Design the structural body for one end of a spraying quadcopter; we need 4,000 a year. Datum: craft centre in the arms' mid-plane, x across, y outward, z up, in mm.

- Two beams, 35 x 65, centred at x ±185.5, z -2.5, end at y 120. M5 bolts at (±181, 71), M5 screws from below at (±190, 110).
- Two 48 square arms, corners R14, leave at 45°, from 203 out; M5 bolts at 213 and 240.
- A tank, 222 x 152, corners R50, hangs through at y 197.
- From below, M4, for parts that seat at z -41: (±42, 99), (±116.5, 99), and skid plates at (±151, 159), holes 68 x 42, long side 61.5° from x.
- A cable seal at y 88 needs a notch 93 x 30, open upward.
- Camera screws enter at (±19, 290), z 0.
- Two batteries drop in beside the beams, at x ±69 to ±164, up to y 84. A battery lead leaves the +x beam's inner side at y 105, z 13.2, through a 24 x 20 grommet.

Covers close it at z 34 and -39. Each arm lifts 265 N, 956.5 out. Expect pesticide mist and hosing.

Each arm bends this body with 265 N x (676 - 185.5) mm = 130 N m at the beam. At 4,000 a year a moulding in PA6-GF30 pays, and it takes all the sockets in one piece.

The body is a ring round the tank. A 3 mm web lies in the arm plane, with ribs and walls above and below it. The walls taper from 3.2 mm at the web, so both mould halves draw freely. Slides core the two arm sockets, where four lands without draft guide each arm.

Each beam socket has its roof at the mouth and its floor at the back. Those are the faces on which the beam bears when the arms lift, and leaving out the others lets the socket draw without a slide.

The cable notch weakens the inner wall, so a 4 mm spar under the web runs from one beam socket to the other. Bolt holes are 8.1 mm, to take metal spacers that keep the clamping force off the nylon. Twenty-two 4 mm drains empty the web after hosing, and the lower cover's designer is asked for a 4 mm hole under each. Beside each arm, on the flank, the last bulkhead and the arm face shut in a pocket of 5.6 x 12 mm, so it has its own drain at (±213.5, 165.5). The bosses for the camera screws stand 1.4 mm above the web and dam a strip of 33 x 8.6 mm between them: it drains at (±8, 282.5), on both sides of the rib below. The two cored holes at (±45, 283) are 28 mm deep and shut below, and would hold water, so they are filled with silicone, 0.7 ml each, before the upper cover goes on. It is a two-part adhesive grade, as a one-part grade takes weeks to cure so deep.

The model, in CadQuery:

```python
"""End body."""

import math
import cadquery as cq

ARM_HEADINGS = (45, 135)
DRAFT, SKIN_DRAFT, BORE_DRAFT = 0.6, 1.0, 0.5
LEAD_IN = 0.5
SPACER_HOLE = 8.1
NUT_POCKET = 8.3  # over flats
INSERT_D, INSERT_LENGTH, INSERT_BOSS_D = 5, 8, 10.5  # the hole that the stock M4 x 8 insert asks for
PILOT_D, PILOT_DEPTH, BOSS_D = 2.4, 10, 7  # for the 2.9 tapping screws
BODY_TOP, BODY_BOTTOM = 34, -39
BODY_WALL, WEB, RIB = 3.2, 3, 2.4
BODY_INNER, BODY_OUTER, BODY_SIDE = 88, 290, 207
BODY_KINK, BODY_CORNER, BODY_SHOULDER = (BODY_SIDE, 145), (224.5, 163), (97.5, BODY_OUTER)
ARM_FACE = sum(BODY_CORNER) / math.sqrt(2)
SOCKET_MOUTH, SOCKET_SIDE, SOCKET_PLAY = 60, 164, 0.1
SOCKET_ROOF_END, SOCKET_LAND, SOCKET_SEAT = 88, 8, 20
BEAM_BOLT = (181, 71)
BEAM_SCREW = (190, 110)  # holds the beam's end on the socket's floor
PACK_LEAD_IN = (2.5, 6)  # on the socket's edge over the battery pocket: wide, high
STUB_BOLTS, STUB_BOSS_D, BARREL_HALF, STUB_NUT_Z = (213, 240), 14, 27.5, -28
LEAD_NOTCH_Y, LEAD_Z = 105, 13.2  # battery leads out of the beam
CAMERA_NOTCH_W, CAMERA_NOTCH_Z = 4, 27
DECK_SCREWS = [(61, 93), (128, 222), (103, 276.5)]
CHEEK_SCREW = (201.5, 141)
CHIN_SCREW = (45, 283)
TOWER_SCREW, POCKET_SCREW_Y = (42, 99), 99
SHOULDER_RIB = ((87, 269), (96, 288))  # ties the outer wall's corner to the tank well
LOWER_RIBS = [((0, 90), (0, 117)), ((42, 90), (42, 117)), ((80, 90), (80, 120)), ((116, 90), (116, 138)), ((103, 138), (116, 138)),
              ((152, 117), (166, 117)), ((115, 236), (149, 236)), ((105, 255), (117, 268)), SHOULDER_RIB, ((0, 277), (0, 288))]
UPPER_RIBS = [((115, 222), (163, 222)), ((105, 255), (117, 268)), SHOULDER_RIB]
UPPER_RIB_TOP = 26  # the camera lead passes over them
SPAR = 4  # under the web, from one beam socket to the other: carries the arms' moment past the cable seal's notch
BULKHEADS = [(201.2, -31, 39, BODY_BOTTOM), (225, -51.5, 63, BODY_BOTTOM), (246, 22, 35, BODY_BOTTOM), (258, -41, 24, BODY_BOTTOM),
             (201.2, -31, 28, BODY_TOP), (225, -51.5, 50, BODY_TOP), (258, -25, 25, BODY_TOP), (263.6, -41, 25, BODY_TOP), (269.8, -25, 25, BODY_TOP),
             (201.2, 20, 39, UPPER_RIB_TOP), (225, 20, 63, UPPER_RIB_TOP)]
BELLY = 2
TIE_AT, TIE_SLOT, TIE_PITCH = (135, 110), (8, 4), 12  # a battery lead is tied down through two slots
DRAINS, DRAIN_D = [(20, 111), (148, 106), (123, 179), (135, 212), (124, 244), (101, 267), (80, 281), (177, 128), (195, 147), (213.5, 165.5), (8, 282.5)], 4
UNDERSIDE = BODY_BOTTOM - BELLY
CAMERA_SCREW_X = 19
BEAM_W = 35
BEAM_H = 65
BEAM_LENGTH = 240
BEAM_X, BEAM_Z = 185.5, -2.5
BEAM_TOP, BEAM_BOTTOM = BEAM_Z + BEAM_H / 2, BEAM_Z - BEAM_H / 2
BEAM_SIDE_SLOT = (24, 20)
POCKET_X = 116.5
SEAL_NOTCH = (93, 30, 8)  # wide, deep, corner
SEAL = (98, 5.5, 20)
STUB_START = 203
STUB, STUB_R = 48, 14
STUB_WALL = 4  # the arm's own wall; the way for its leads is as wide as its bore
SKID_X, SKID_CORNER_Y, LEG_TOP = 302, 437, (151, 159)
LEG_HEADING = math.degrees(math.atan2(SKID_CORNER_Y - LEG_TOP[1], SKID_X - LEG_TOP[0]))
MOUNT_SCREW = (34, 21)
BELLY_Y, TANK_BELLY, TANK_BELLY_R, WELL_PLAY = 197, (222, 152), 50, 2
QUARTERS = ((1, 1), (-1, 1), (-1, -1), (1, -1))


def both_sides(half):
    """The points of the +x half, and back along their mirror images."""
    return [*half, *[(-x, y) for x, y in reversed(half) if x]]


def four_corners(x, y):
    return [(sx * x, sy * y) for sx, sy in QUARTERS]


def rectangle(width, height, at):
    return [(at[0] + x, at[1] + y) for x, y in four_corners(width / 2, height / 2)]


def grown(points, amount):
    """The counterclockwise polygon with its sides moved out by amount, its corners kept sharp."""
    corners = []
    for a, b, c in zip(points[-1:] + points[:-1], points, points[1:] + points[:1]):
        before = math.atan2(b[1] - a[1], b[0] - a[0])
        after = math.atan2(c[1] - b[1], c[0] - b[0])
        reach = amount / (1 + math.cos(after - before))
        corners.append((b[0] + reach * (math.sin(before) + math.sin(after)),
                        b[1] - reach * (math.cos(before) + math.cos(after))))
    return corners


def drafted(points, z, height, angle=DRAFT):
    """The counterclockwise polygon at z drawn out by height, its sides leaning in by angle (out, if negative)."""
    far_points = grown(points, -abs(height) * math.tan(math.radians(angle)))
    near = [cq.Vector(x, y, z) for x, y in points]
    far = [cq.Vector(x, y, z + height) for x, y in far_points]
    count = len(points)
    sides = [[near[i], near[(i + 1) % count], far[(i + 1) % count], far[i]] for i in range(count)]
    faces = [cq.Face.makeFromWires(cq.Wire.makePolygon(loop, close=True)) for loop in (near, far, *sides)]
    return cq.Solid.makeSolid(cq.Shell.makeShell(faces))


def oblong(width, height, radius, start, length, angle=DRAFT, at=(0, 0), plane="XY"):
    """A block with rounded corners, width x height at start, its sides leaning in by angle (out, if negative)."""
    if angle < 0:  # drawn from its wide end
        grow = abs(length) * math.tan(math.radians(-angle))
        width, height, radius = width + 2 * grow, height + 2 * grow, radius + grow
        start, length = start + length, -length
    section = cq.Sketch().rect(width, height).vertices().fillet(radius)
    return cq.Workplane(plane).workplane(offset=start).center(*at).placeSketch(section).extrude(length, taper=abs(angle))


def post(d, at, z0, z1, angle=DRAFT):
    """An upright boss or core pin, d across at z0 and narrowing toward z1."""
    height = abs(z1 - z0)
    return cq.Solid.makeCone(d / 2, d / 2 - height * math.tan(math.radians(angle)), height,
                             cq.Vector(*at, z0), cq.Vector(0, 0, 1 if z1 > z0 else -1))


def rib(start, end, height, thickness=RIB):
    middle = ((start[0] + end[0]) / 2, (start[1] + end[1]) / 2, 0)
    heading = math.degrees(math.atan2(end[1] - start[1], end[0] - start[0]))
    return (cq.Workplane("XY", origin=middle)
            .slot2D(math.dist(start, end) + thickness, thickness, heading)
            .extrude(height, taper=DRAFT))


def together(parts):
    """The parts on one stack, for a single union or cut."""
    stack = cq.Workplane("XY")
    for part in parts:
        stack.add(part)
    return stack


def turned(part, heading):
    return part.rotate((0, 0, 0), (0, 0, 1), heading)


BODY_PLAN = [(BODY_SIDE, BODY_INNER), BODY_KINK, BODY_CORNER, BODY_SHOULDER]
SOCKET_BACK = BEAM_LENGTH / 2 + BODY_WALL + LEAD_IN
MOUNT_PLACES = [cq.Location((sx * LEG_TOP[0], LEG_TOP[1], UNDERSIDE), (0, 0, 1), 90 + sx * (LEG_HEADING - 90)) for sx in (1, -1)]
MOUNT_SCREWS = [(place * cq.Location((x, y, 0))).toTuple()[0][:2] for place in MOUNT_PLACES for x, y in four_corners(*MOUNT_SCREW)]
BODY_INSERTS = [*MOUNT_SCREWS, *both_sides([TOWER_SCREW, (POCKET_X, POCKET_SCREW_Y)])]


def belly_block(grow, height, angle=DRAFT):
    """The section of the tank's lower half, grown all round and drawn out from the plane of the arms."""
    width, depth = TANK_BELLY
    return oblong(width + 2 * grow, depth + 2 * grow, TANK_BELLY_R + grow, 0, height, angle, at=(0, BELLY_Y))


def stub_block(grow, x, length, angle):
    return oblong(STUB + 2 * grow, STUB + 2 * grow, STUB_R + grow, x, length, angle, plane="YZ")


def seal_notch(y):
    width, depth, radius = SEAL_NOTCH
    notch = drafted(rectangle(width, 2 * SEAL[1], (0, y)), BODY_TOP - depth, 2 * depth, -DRAFT)
    return cq.Workplane(obj=notch).faces("<Z").edges("|Y").fillet(radius)


def lead_notch(x):
    """The seat of a beam grommet in the socket's wall"""
    width, height = BEAM_SIDE_SLOT
    notch = drafted(rectangle(4 * BODY_WALL, width, (x, LEAD_NOTCH_Y)), LEAD_Z - height / 2, BODY_TOP, -DRAFT)
    return cq.Workplane(obj=notch).faces("<Z").edges("|X").fillet(height / 2)


def stub_socket(past):
    """The drafted room for a stub, along x, with the way for the leads in its floor; it runs past the arm face.
    Four lands without draft guide the stub and lie under its screws."""
    length = ARM_FACE - STUB_START + past
    land_at = STUB / 2 + SOCKET_PLAY + STUB / 2
    lands = (cq.Workplane("YZ", origin=(STUB_START, 0, 0))
             .pushPoints([(land_at, 0), (-land_at, 0)]).rect(STUB, SOCKET_LAND)
             .pushPoints([(0, land_at), (0, -land_at)]).rect(SOCKET_SEAT, STUB)
             .extrude(length))
    return (stub_block(2 * SOCKET_PLAY, STUB_START, length, -BORE_DRAFT)
            .cut(lands)
            .union(stub_block(0, ARM_FACE - 6, 7, -9))  # lead-in
            .union(stub_block(-STUB_WALL, STUB_START, -BODY_WALL - 1, 2)))


def beam_socket(x):
    """Two rooms that meet: under the roof at the mouth, and over the floor at the back. These are the faces on which the beam bears in flight."""
    width, end = BEAM_W + 2 * SOCKET_PLAY, BEAM_LENGTH / 2
    under_roof = drafted(rectangle(width, end - SOCKET_MOUTH + 2, (x, (end + SOCKET_MOUTH) / 2)), BEAM_TOP, BODY_BOTTOM - BEAM_TOP, -DRAFT)
    over_floor = drafted(rectangle(width, end, (x, end / 2)), BEAM_BOTTOM - SOCKET_PLAY, BODY_TOP - BODY_BOTTOM, -DRAFT)
    shut_off = [(SOCKET_ROOF_END - (z - BEAM_TOP) * math.tan(math.radians(3)), z) for z in (-BEAM_H, BEAM_H)]
    mouth = (cq.Workplane("YZ", origin=(x, 0, 0))
             .polyline([*shut_off, (-10, BEAM_H), (-10, -BEAM_H)]).close()
             .extrude(BEAM_W, both=True))
    return cq.Workplane(obj=under_roof).intersect(mouth).union(cq.Workplane(obj=over_floor).cut(mouth))


def arm_barrel():
    """The wall round a stub with its bulkheads, along x, widest at the parting."""
    corners = both_sides([(BARREL_HALF, -BARREL_HALF), (BARREL_HALF + 0.4, 0), (BARREL_HALF, BARREL_HALF)])
    section = cq.Sketch().polygon([*corners, corners[0]]).vertices(">Y or <Y").fillet(STUB_R + BODY_WALL)
    end, high = STUB_START - BODY_WALL - 0.6, 2 * BARREL_HALF
    lean = high * math.tan(math.radians(DRAFT))
    beyond = (cq.Workplane("XZ")
              .polyline([(end, 0), (end + lean, high), (end - 10, high), (end - 10, -high), (end + lean, -high)]).close()
              .extrude(high, both=True))
    nut_r = NUT_POCKET / 2 / math.cos(math.radians(30))
    nuts = [[(x + nut_r * math.cos(math.radians(turn)), nut_r * math.sin(math.radians(turn))) for turn in range(0, 360, 60)]
            for x in STUB_BOLTS]
    return (cq.Workplane("YZ", origin=(ARM_FACE - BODY_WALL / 2, 0, 0))
            .placeSketch(section).extrude(STUB_START - ARM_FACE - BODY_WALL)
            .cut(beyond)
            .union(together(post(STUB_BOSS_D, (x, 0), 0, BODY_BOTTOM) for x in STUB_BOLTS))
            .union(together(rib((x, start), (x, stop), height, BODY_WALL) for x, start, stop, height in BULKHEADS))
            # the nuts lie captive over the belly cover, so that an arm is changed from above
            .cut(together(drafted(nut, STUB_NUT_Z, BODY_BOTTOM, -DRAFT) for nut in nuts)))


def body_half(height, side):
    """The walls above or below the web, with half of the web and the wall of the tank well."""
    plan = [(SOCKET_SIDE, BODY_INNER), (SOCKET_SIDE, SOCKET_MOUTH), (BODY_SIDE, SOCKET_MOUTH), *BODY_PLAN[1:]]
    (inner_x, inner_y), *inner = grown(both_sides(BODY_PLAN), -BODY_WALL)[:len(BODY_PLAN)]
    room = [(SOCKET_SIDE, inner_y), (SOCKET_SIDE, SOCKET_BACK), (inner_x, SOCKET_BACK), *inner]
    return (cq.Workplane(obj=drafted(both_sides(plan), 0, height))
            .cut(drafted(both_sides(room), side * WEB / 2, height, -DRAFT))
            .union(belly_block(WELL_PLAY + BODY_WALL, height)))


def end_body_blank():
    """A ring round the tank well: a web in the plane of the arms, walls and ribs above and below it, and four sockets."""
    deck_screws, chin_screws = both_sides([*DECK_SCREWS, CHEEK_SCREW]), both_sides([CHIN_SCREW])
    body = body_half(BODY_TOP, 1).union(body_half(BODY_BOTTOM, -1))
    barrel = turned(arm_barrel(), ARM_HEADINGS[0])
    body = body.union(together([barrel, barrel.mirror("YZ")]))

    # ribs and bosses
    body = body.union(cq.Workplane("XZ", origin=(0, BODY_OUTER - 1, 0))
                      .pushPoints(both_sides([(CAMERA_SCREW_X, 0)])).circle(BOSS_D / 2 - 0.6).extrude(PILOT_DEPTH + 1))
    body = body.union(together(
        rib((sx * a[0], a[1]), (sx * b[0], b[1]), height) for ribs, height in ((LOWER_RIBS, BODY_BOTTOM), (UPPER_RIBS, UPPER_RIB_TOP))
        for a, b in ribs for sx in ((1, -1) if a[0] else (1,))))
    body = body.union(rib(*both_sides([(BEAM_X - BEAM_W / 2, POCKET_SCREW_Y)]), BODY_BOTTOM, SPAR))
    body = body.union(together([
        *(post(INSERT_BOSS_D, at, 0, UNDERSIDE) for at in BODY_INSERTS),
        *(post(INSERT_BOSS_D + 1, at, 0, BODY_BOTTOM) for at in chin_screws),
        *(post(BOSS_D - 0.6, at, 0, BODY_TOP) for at in deck_screws)]))

    # tank well, stub sockets and beam sockets
    socket = stub_socket(1)
    body = body.cut(together([
        *(belly_block(WELL_PLAY, height, -DRAFT) for height in (BODY_TOP, BODY_BOTTOM)),
        *(turned(socket, heading) for heading in ARM_HEADINGS),
        beam_socket(BEAM_X), beam_socket(-BEAM_X)]))

    # lead-in for the battery
    wide, high = PACK_LEAD_IN
    lead_in = (cq.Workplane("XZ", origin=(0, BODY_INNER, 0))
               .polyline([(SOCKET_SIDE, BODY_TOP - high), (SOCKET_SIDE + wide, BODY_TOP), (SOCKET_SIDE, BODY_TOP)]).close()
               .extrude(BODY_INNER - SOCKET_MOUTH))
    body = body.cut(together([lead_in, lead_in.mirror("YZ")]))

    # drains and tie slots in the web
    body = body.cut(cq.Workplane("XY")
                    .pushPoints(both_sides(DRAINS)).circle(DRAIN_D / 2)
                    .pushPoints([(TIE_AT[0], TIE_AT[1] + side * TIE_PITCH / 2) for side in (1, -1)]).slot2D(*TIE_SLOT)
                    .extrude(WEB / 2, both=True))

    # cable ways
    camera_notch = rectangle(CAMERA_NOTCH_W, 3 * BODY_WALL, (0, BODY_OUTER))
    body = body.cut(together([
        seal_notch(BODY_INNER), lead_notch(SOCKET_SIDE), lead_notch(-SOCKET_SIDE),
        drafted(camera_notch, CAMERA_NOTCH_Z, BODY_TOP - CAMERA_NOTCH_Z, -SKIN_DRAFT)]))

    # holes for bolts, inserts and screws
    stub_bolts = [(x * math.cos(math.radians(heading)), x * math.sin(math.radians(heading))) for heading in ARM_HEADINGS for x in STUB_BOLTS]
    under_stubs = [at for at in BODY_INSERTS if abs(abs(at[0]) - at[1]) < STUB / 4]
    return body.cut(together([
        cq.Workplane("XY").pushPoints([*both_sides([BEAM_BOLT, BEAM_SCREW]), *stub_bolts])
        .circle(SPACER_HOLE / 2).extrude(-BODY_BOTTOM, both=True),
        cq.Workplane("XY", origin=(0, 0, UNDERSIDE)).pushPoints(BODY_INSERTS).circle(INSERT_D / 2).extrude(INSERT_LENGTH),
        *(post(INSERT_D, at, UNDERSIDE + INSERT_LENGTH, STUB_NUT_Z if at in under_stubs else -WEB) for at in BODY_INSERTS),
        *(post(PILOT_D, at, BODY_TOP, BODY_TOP - PILOT_DEPTH) for at in deck_screws),
        *(post(PILOT_D, at, BODY_BOTTOM, BODY_BOTTOM + PILOT_DEPTH) for at in chin_screws),
        *(post(INSERT_D + 1, at, WEB, BODY_BOTTOM + PILOT_DEPTH + 2) for at in chin_screws)]))  # blind, so filled with two-part silicone


# drilled for the camera's screws
camera_holes = (cq.Workplane("XZ", origin=(0, BODY_OUTER, 0))
                .pushPoints(both_sides([(CAMERA_SCREW_X, 0)])).circle(PILOT_D / 2).extrude(PILOT_DEPTH - 1))

result = end_body_blank().cut(camera_holes)
```
